The chain cases are closed for life and filled with fluid grease through one opening. We need the threaded seat for its plug.

The case wall there is flat, 2 mm steel sheet, with a 14 mm hole. Too little metal is left in it for a thread. The plug is M12, with a 12 mm long shank, a 17 mm hexagon and a sealing ring under the head. The drive chain runs 12 mm behind the wall's inner face, and the plug must not come near it.

The joint must stay tight against grease from inside and against mud and water from outside. The case is painted afterwards. Two cases per machine make 1,000 a year.

Two millimetres of sheet hold barely one turn of M12, so a ring on the outside supplies the thread. It is 10 mm high. With the wall that makes 12 mm, so the plug's shank ends level with the inner face and the chain keeps its whole 12 mm.

The outside diameter is 22 mm. A 17 mm hexagon is 19.6 mm over its corners, so the sealing ring has a flat face to sit on. Round the 14 mm hole the boss rests on 4 mm of sheet, and one weld round the outside closes the joint.

Mild steel S235 welds easily to the case. The boss is turned and tapped from bar in one chucking, so thread and sealing face are square. The thread and the face are masked when the case is painted.

CAD program (CadQuery, mm):

```python
"""Filler boss."""

import cadquery as cq


def turned(outer, inner, edge=0.5):
    z, (diameter, top) = outer
    bore = inner[1][0]
    return (
        cq.Workplane("XY", origin=(0, 0, z))
        .circle(diameter / 2)
        .circle(bore / 2)
        .extrude(top - z)
        .edges("%CIRCLE")
        .chamfer(edge)
    )


FILLER_BOSS = ((0, (22, 10)), (0, (12, 10)))

result = turned(*FILLER_BOSS)
```
